A low cat toy has a flat top that the cat stands on and scratches. This part is the scratching surface.

- It lies in a round ABS recess, 164.8 mm across at its floor and 1.3 mm deep. The corner between floor and side has a 0.4 mm radius. A dimple 5.5 mm across marks the centre of the floor.
- Claws pull at it in all directions and must not get under its edge.
- A cat of 60 N stands on it, and lands with up to 150 N on one paw.
- The surface must be at least 140 mm across and stand a little above the rim of the recess.
- It is fitted by hand, in any orientation. 100,000 a year.

Claws need fibres to hook into, and the edge is where a pad starts to peel. Needle felt gives the fibres, and the recess shelters the glued foot of the edge.

The pad is a plain disc, 164 mm across and 2 mm thick, cut from adhesive-backed felt with a steel-rule die. Being round, it needs no aligning. The 0.4 mm gap all round matches the radius at the foot of the recess, so the felt lies flat instead of riding up on it.

Of the 2 mm, 1.3 mm sits below the rim and 0.7 mm stands proud for the claws. The adhesive covers the whole underside, 211 cm² less the small dimple, so a pull at one spot is shared by the area round it. The felt bridges the dimple and needs no hole there.

CAD program (CadQuery, mm):

```python
"""Scratch pad."""

import cadquery as cq

PAD_R = 82
PAD_T = 2  # needle felt of 600 g/m2

result = cq.Workplane("XY").circle(PAD_R).extrude(PAD_T)
```
